A serving robot's egg-shaped head gets a round ear on each side. It is there for looks alone, and guests see it at eye level.

- The head is a painted plastic shell, 3 mm thick, with a 5.5 mm hole at the ear's centre, square to the surface. An M5 x 20 screw enters from outside and takes a lock nut inside.
- The surface is domed: 36 mm from the hole it has fallen away by roughly 3.5 to 4.7 mm, not evenly all round.
- The point of a visor lies about 54 mm from the hole. Leave a clear space before it.
- The ear should look solid and close to the head, without scratching the paint at its edge.
- Wiped with household cleaner.
- Quantity: 120 a year, two to a head.

A plain disc on a domed head would show a wedge of shadow about 4 mm wide at its edge. So I hollow the back: a recess of 66 mm, 2.8 mm deep, lets a 3 mm wide rim reach towards the head. The recess's floor bears on the dome's top at the screw, and the rim stays 0.2 to 2 mm off, which hides the gap but spares the paint. Following the uneven dome exactly would need milling for no visible gain.

The disc is 72 mm across, which leaves 18 mm to the visor's point, and 12 mm thick overall, so it looks solid. It is turned from aluminium bar, hollow side first, then the front, with a 1 mm chamfer on the front edge, so that no hand or cloth catches on it. Bare aluminium stands daily wiping with a neutral cleaner; a strongly alkaline one would stain it. One 5.5 mm hole takes the M5 screw: through 9.2 mm of ear and 3 mm of shell, 7.8 mm remains for the nut.

The part in build123d (millimetres):

```python
"""Ear. Its hollow's floor, at z = 0, lies on the head."""

from build123d import *

CLEAR = {3: 3.4, 4: 4.5, 5: 5.5, 6: 6.6, 8: 9}


def turned(profile):
    """A solid of revolution about z from its (radius, z) outline."""
    with BuildPart() as part:
        with BuildSketch(Plane.XZ):
            with BuildLine():
                Polyline(*profile, close=True)
            make_face()
        revolve(axis=Axis.Z)
    return part.part


EAR_D = 72
EAR_T = 12
EAR_RECESS_D, EAR_RECESS = 66, 2.8

r, rim, top = EAR_D / 2, -EAR_RECESS, EAR_T - EAR_RECESS
with BuildPart() as ear:
    add(turned([(0, 0), (EAR_RECESS_D / 2, 0), (EAR_RECESS_D / 2, rim), (r, rim), (r, top - 1), (r - 1, top), (0, top)]))
    Cylinder(CLEAR[5] / 2, 2 * EAR_T, mode=Mode.SUBTRACT)

result = ear.part
```
